- Closes the rear of twelve goods cells, four wide and three high, and carries electronics that face a service door.
- Datum: rack's lower corner, x along the rack, z up.
- Five upright aluminium walls end against it, at x = 0 to 700 in steps of 175. The rack's floor has its top at z = 1.5; a frame tube passes above z = 530.
- Each cell has a lock. Its cable tube, 16 mm, comes through at x = 133, z = 149, and its 4 mm emergency pull rod at x = 118, z = 153. These repeat every 175 and 174 mm. A lock is set up to 1.5 mm either way along x, and its steel rod moves with it; the lock holds the rod 277 mm in front of this sheet.
- Circuit board: four M3 posts at x = 295 and 495, z = 194 and 284.
- Computer, 0.85 kg: M4 at x = 239 and 401, z = 79. Router, 0.22 kg: M4 at x = 544 and 656, z = 79.
- In front of it lie the cells, 300 mm deep. After assembly they are reached only through their flaps, on the side away from the service door.
- 20 a year.

This sheet also keeps the rack square, so it is welded to the five uprights, and I use the same weldable family of alloy: 5052, 2 mm thick and flat. Two millimetres also gives pressed-in fasteners a grip. The computer and router weigh just over 1 kg together and don't decide the thickness.

On a plain sheet, a torch would reach only the two outer uprights: the sheet hides the three inner ones from behind, and from the front their joints lie 300 mm down a cell. So the sheet has three upright slots at each upright, 30.2 × 2 mm, centred at z = 150, 324 and 498. I ask the uprights' designer for tabs to match on the rear edge, 30 mm wide and 2 mm long, which are welded in the slots from behind. The outer two could do without, but with fifteen slots all five uprights stay one part. At these heights the welds lie clear of the circuit board, computer and router.

It is 720 × 522 mm. It starts on the floor's top face, overhangs the outer uprights by 10 mm to leave 9 mm of metal beside their slots, and ends 6.5 mm below the frame tube.

Twelve holes of 16.2 mm hold the cable tubes closely. Twelve of 5 mm give the pull rods 0.5 mm all round while the locks stand in the middle of their setting. A lock set 1.5 mm aside presses its rod against the hole and springs it by 1 mm. For a 4 mm steel rod that takes 3 × 210 000 × 12.6 × 1 / 277³ = 0.4 N, so it rubs lightly but still slides.

Since nobody at the service door can hold a nut on the cells' side of it, four 5.4 mm holes take pressed-in M4 nuts and four of 4.2 mm take pressed-in board posts. All lie clear of the rows of cable tubes, so no lead comes out under a module.

The model, in build123d:

```python
"""Rack back."""

from build123d import *

Y = (0, 1, 0)
Z = (0, 0, 1)
SIDES = (-1, 1)  # left and right, or front and rear
UP = (Align.CENTER, Align.CENTER, Align.MIN)
CUT = Mode.SUBTRACT
CLINCH = {4: (5.4, 7.9), 5: (6.4, 8.7)}  # self-clinching nuts: hole and body
SHEET = 2  # thickness of this sheet
TUBE = 25  # frame tubes
DECK_TOP = 376
MOUNT_H = 8
EAR = 6  # from the end of a module to its screw
BOARD_INSET = 5
STANDOFF_D = 4.2
CAB_BOTTOM = DECK_TOP + MOUNT_H
CAB_TOP = 968
FRAME_Z = (CAB_BOTTOM + SHEET, CAB_TOP - SHEET)
COLUMNS = 4
ROWS = 3
RACK_X = 450
RACK_Z = FRAME_Z[0] + TUBE
CELL_W = 175
CELL_H = 174
RACK_T = 1.5
RACK_W = COLUMNS * CELL_W
RACK_H = ROWS * CELL_H + RACK_T
RACK_MARGIN = 10
LATCH_X = 133
LATCH_Z = 149
RELEASE_AT = (-15, 4)
ROD_D = 4
LEAD_TUBE = 16
TAB_SLOT = (2, 30.2)  # width and height: takes an upright's tab, 1.5 x 30
TAB_Z = 150  # middle of the lowest row of slots
VENDING_BOARD = ((55, 650), (210, 100))  # this and the next two: middle (x, z) in the whole machine, and size; on the rack they are at RACK_X - x and z - RACK_Z
COMPUTER = ((130, 490), (150, 100, 40))
ROUTER = ((-150, 490), (100, 70, 28))


def at(point, z=Z, x=None):
    """A place at point, with its own z along z."""
    return Plane(origin=point, z_dir=z, x_dir=x).location


def rounds(d, length, points, way=Z, mode=Mode.ADD):
    """Round bars that start at the points."""
    with Locations(*[at(p, way) for p in points]):
        Cylinder(d / 2, length, align=UP, mode=mode)


def holes(d, depth, points, way=Z):
    rounds(d, depth, points, way, CUT)


def rounded(plane, width, height, radius, *middles):
    with BuildSketch(plane) as sketch:
        with Locations(*(middles or [(0, 0)])):
            RectangleRounded(width, height, radius)
    return sketch.sketch


def side_plane(y):
    """The plane at y whose sketch coordinates are x and z."""
    return Plane.XZ.offset(-y)


def ears(module):
    """Where the two screws of a module stand."""
    (u, v), size = module
    return [(u + s * (size[0] / 2 + EAR), v) for s in SIDES]


def board_holes(board):
    (u, v), (length, width) = board
    return [(u + i * (length / 2 - BOARD_INSET), v + j * (width / 2 - BOARD_INSET)) for i in SIDES for j in SIDES]


CELLS = [(i * CELL_W, j * CELL_H) for j in range(ROWS) for i in range(COLUMNS)]
RACK_BACK_SCREWS = ears(COMPUTER) + ears(ROUTER)

with BuildPart() as back:
    extrude(rounded(side_plane(0), RACK_W + 2 * RACK_MARGIN, RACK_H - RACK_T, 2, (RACK_W / 2, (RACK_H + RACK_T) / 2)), SHEET, dir=Y)
    holes(LEAD_TUBE + 0.2, SHEET, [(x + LATCH_X, 0, z + LATCH_Z) for x, z in CELLS], Y)
    holes(ROD_D + 1, SHEET, [(x + LATCH_X + RELEASE_AT[0], 0, z + LATCH_Z + RELEASE_AT[1]) for x, z in CELLS], Y)
    holes(STANDOFF_D, SHEET, [(RACK_X - x, 0, z - RACK_Z) for x, z in board_holes(VENDING_BOARD)], Y)
    holes(CLINCH[4][0], SHEET, [(RACK_X - x, 0, z - RACK_Z) for x, z in RACK_BACK_SCREWS], Y)
    with Locations(*[(i * CELL_W, SHEET / 2, j * CELL_H + TAB_Z) for j in range(ROWS) for i in range(COLUMNS + 1)]):
        Box(TAB_SLOT[0], SHEET, TAB_SLOT[1], mode=CUT)  # for the uprights' tabs, welded from behind

result = back.part
```
